A tension nut on a pair of scissors must stay where the stylist leaves it, yet turn in clear steps with a small key. This part, under the nut, does that. Heights are from its seat, in mm.

- Seat: a flat land 5 across. Round it the floor lies 0.3 lower, out to a recess wall 7.5 across.
- Through the middle passes a 3.15 square with its corners rounded to 3.95 across. It doesn't turn relative to the seat.
- The nut clamps the part's middle with up to about 44 N. Its flat underside has a 4.1 bore and 36 conical detents on a 3.15 radius, each 0.5 across and 0.14 deep.
- The holding force must not depend on the clamping force.
- Light oil and disinfectant reach it.
- 5,000 a year.

Clamping and clicking are kept apart. A 4.7 mm hub with a square hole takes the nut's force on the land, and two arms spring freely over the lower floor. Each arm is 1 mm wide and about 5 mm long from root to bump.

The bumps are 0.2 mm high. In a detent an arm is pressed down about 0.1 mm, which gives 3 x 190,000 x 0.00067 x 0.1 / 5³ = 0.3 N. Between detents it goes down 0.2 mm at the bump and about 0.25 mm at its free end, 0.7 mm further on, still about 0.05 mm clear of the floor, at about 460 MPa. Spring-hard 301 strip, 0.2 mm thick, stays elastic at that.

With 36 detents, two opposite bumps drop in together. At this volume a progressive die pierces, embosses, slits and blanks the plate. The slits are 0.3 mm wide, more than the strip's thickness, so that the punches last.

The model, in OpenSCAD:

```openscad
// Click plate.

$fn = 96;

SQUARE_HOLE = 3.2;
PLATE_D = 7.3;
PLATE_T = 0.2;
HUB_D = 4.7;
PLATE_CORNER_R = 0.5;
SLIT_W = 0.3;
ARM_ROOT = -90;  // an arm's ends, in degrees from its bump
ARM_END = 15;
BUMP_D = 0.2;  // a bump is pressed down 0.1 in a detent and 0.2 between two
BUMP_H = 0.2;
DETENT_R = 3.15;
eps = 0.01;

function polar(radius, degrees) = radius * [cos(degrees), sin(degrees)];

// Points of an arc, without its last one.
function arc(radius, start, end, centre = [0, 0]) =
    let (n = ceil($fn * abs(end - start) / 360))
    [for (i = [0 : n - 1]) centre + polar(radius, start + (end - start) * i / n)];

// It parts an arm of the click plate from the hub, and runs out through the rim.
module slit() {
    inner = HUB_D / 2;
    middle = (HUB_D + SLIT_W) / 2;
    outer = HUB_D / 2 + SLIT_W;
    half_w = SLIT_W / 2;
    run_out = PLATE_D / 2 + 1.5 * SLIT_W;
    root = ARM_ROOT - ARM_END;
    // drawn with the way out along +x, then turned to the arm's end
    rotate(ARM_END)
        polygon(concat(
            [[middle, half_w], [run_out, half_w], [run_out, -half_w]],
            arc(outer, -asin(half_w / outer), root),
            arc(half_w, root, root - 180, polar(middle, root)),
            arc(inner, root, 0),
            arc(half_w, 180, 90, [middle, 0])
        ));
}

module square_hole() {
    offset(r = PLATE_CORNER_R)
        offset(delta = -PLATE_CORNER_R)
            square(SQUARE_HOLE, center = true);
}

// The cones start eps lower, on the same slope.
module bumps() {
    for (x = [DETENT_R, -DETENT_R])
        translate([x, 0, -eps])
            cylinder(h = BUMP_H + eps, r1 = BUMP_D / 2 + BUMP_H + eps, r2 = BUMP_D / 2);
}

module plate() {
    difference() {
        union() {
            linear_extrude(PLATE_T)
                difference() {
                    circle(d = PLATE_D);
                    square_hole();
                    for (a = [0, 180])
                        rotate(a) slit();
                }
            translate([0, 0, PLATE_T]) bumps();
        }
        bumps();
    }
}

plate();
```
